This part closes the bottom, back and both ends of a rack power strip whose front and top are one painted steel channel. It also carries the rack ears.

Datum: x from the middle, y back from the face, z up from the underside, in mm.
- Outside: 431.8 wide; the channel's top is at z 50.8, its underside at 49.6.
- The channel's rear lip hangs to z 35.8, inner face at y 75. M3 screws pass through it at x ±65 and ±195, z 41.3.
- M3 screws come down through the top at x ±208.5, y 38.
- The channel's lower flange has its underside at z 1.4. Its end cleats have their outsides at x ±214.3, with M3 threads at y 12.4, z 10.5.
- Each ear takes two M4 screws at y 31, z 11.8 and 33.8. The ears carry 2.7 kg and a 156 N pull on a cord.
- An M4 earth stud goes in the back at x −165, z 20.9.
- 3,000 a year, indoors.

A bottom, a back and two ends from one blank suit a turret punch and a brake, so I fold the cover from 1.2 mm mild steel and powder coat it. The bottom then lies 0.2 mm under the channel's flange and the back 0.2 mm inside its lip, which leaves room for two coats of about 0.07 mm. The ends pass the cleats with 0.4 mm.

The top screws need something to bite on, so each end turns inward at its upper edge in a tab 13 mm long, from y 30 back. A 3 mm relief parts the tab from the rest of the end, which runs straight up to close the gap under the top.

Sheet of 1.2 mm gives M4 less than two threads. All screws that end in the cover therefore get self-clinching nuts, in 4.2 mm holes for M3 and 5.4 mm for M4. The two screws that go outward-in to the cleats get countersinks, so that the ends stay flush. The earth stud has a plain 4 mm hole. Its thread and a 14 mm patch round it, on the inside of the back, are masked from the powder, so that the toothed washer under the earth lug bears on bare steel.

The part in CadQuery (millimetres):

```python
"""Cover. Bottom, back and both ends; the bottom lies on z = 0."""

import cadquery as cq

RUN = 0.2
WIDTH, HEIGHT, DEPTH, SHEET = 431.8, 50.8, 76.2, 1.2
RACK_U = 44.45
TOP_SCREWS, TOP_SCREW_Y = [-208.5, 208.5], 38
BACK_SCREWS = [-195, -65, 65, 195]
BACK_SCREW_Z = 9.5
CLEAT_SCREW = (12.4, 10.5)
TAB, TAB_FROM, RELIEF = 13, 30, 3  # on each end of the cover, under the top
INSET = SHEET + RUN  # of a flange that lies inside the other shell, with room for both coats
COVER_FROM, COVER_TO, COVER_TOP = SHEET + INSET, DEPTH - INSET - 2 * SHEET, HEIGHT - INSET
STUD_D = 4
LINER_Z = -4.5
BOND_X = -165
M3_HEAD = 6
M3_SINK_HOLE = 4.3
M3_CLINCH = 4.2
M4_CLINCH = 5.4
EAR_HEIGHT = RACK_U - 0.8
EAR_Z = (EAR_HEIGHT - HEIGHT) / 2 + 1
EAR_SCREW_Y, EAR_SCREW_Z = 31, 11
BASE = (True, False, False)

# bottom, ends and tabs, bent at an inside radius of SHEET
length = COVER_TO - COVER_FROM
inside = (
    cq.Workplane("XY", origin=(0, COVER_FROM, SHEET))
    .box(WIDTH - 2 * SHEET, length, COVER_TOP - 2 * SHEET, centered=BASE)
    .edges("|Y")
    .fillet(SHEET)
)
opening = cq.Workplane("XY", origin=(0, COVER_FROM, COVER_TOP / 2)).box(
    WIDTH - 2 * TAB, length, COVER_TOP, centered=BASE
)
relief = (
    cq.Workplane("XY", origin=(0, 0, COVER_TOP - 2 * SHEET))
    .rect(2 * WIDTH, 2 * TAB_FROM)
    .extrude(TAB)
)
cover = (
    cq.Workplane("XY", origin=(0, COVER_FROM, 0))
    .box(WIDTH, length, COVER_TOP, centered=BASE)
    .edges("|Y")
    .fillet(2 * SHEET)
    .cut(inside)
    .cut(opening)
    .cut(relief)
)

# the end closes up to the top and to the back
ends = (
    cq.Workplane("YZ", origin=(WIDTH / 2, 0, 0))
    .moveTo(COVER_FROM, COVER_TOP - 2 * SHEET)
    .rect(TAB_FROM - RELIEF - COVER_FROM, 2 * SHEET, centered=False)
    .moveTo(COVER_TO, RELIEF)
    .rect(2 * SHEET, COVER_TOP - 2 * SHEET - RELIEF, centered=False)
    .extrude(-SHEET)
    .mirror("YZ", union=True)
)

back = (
    cq.Workplane("YZ")
    .moveTo(COVER_FROM, 0)
    .lineTo(COVER_TO, 0)
    .tangentArcPoint((COVER_TO + 2 * SHEET, 2 * SHEET), relative=False)
    .lineTo(COVER_TO + 2 * SHEET, COVER_TOP - SHEET)
    .lineTo(COVER_TO + SHEET, COVER_TOP - SHEET)
    .lineTo(COVER_TO + SHEET, 2 * SHEET)
    .tangentArcPoint((COVER_TO, SHEET), relative=False)
    .lineTo(COVER_FROM, SHEET)
    .close()
    .extrude(WIDTH / 2 - 2 * SHEET, both=True)
)
cover = cover.union(ends).union(back)

# countersunk cleat screws, one in each end
for plane, x in (("YZ", WIDTH / 2), ("ZY", -WIDTH / 2)):
    cover = (
        cover.copyWorkplane(cq.Workplane(plane, origin=(x, *CLEAT_SCREW)))
        .pushPoints([(0, 0)])
        .cskHole(M3_SINK_HOLE, M3_HEAD, 90, depth=SHEET)
    )

# clinch nuts in the tabs, the back and the ends, and the bond stud
cover = (
    cover.copyWorkplane(cq.Workplane("XY", origin=(0, 0, COVER_TOP)))
    .pushPoints([(x, TOP_SCREW_Y) for x in TOP_SCREWS])
    .hole(M3_CLINCH, SHEET)
    .copyWorkplane(cq.Workplane("ZX", origin=(0, DEPTH - INSET, 0)))
    .pushPoints([(HEIGHT - BACK_SCREW_Z, x) for x in BACK_SCREWS])
    .hole(M3_CLINCH, SHEET)
    .copyWorkplane(cq.Workplane("YZ", origin=(WIDTH / 2, 0, HEIGHT / 2 + EAR_Z)))
    .pushPoints([(EAR_SCREW_Y, -EAR_SCREW_Z), (EAR_SCREW_Y, EAR_SCREW_Z)])
    .hole(M4_CLINCH, WIDTH)
    .copyWorkplane(cq.Workplane("ZX", origin=(0, DEPTH - INSET, 0)))
    .pushPoints([(HEIGHT / 2 + LINER_Z, BOND_X)])
    .hole(STUD_D, SHEET)
)

result = cover
```
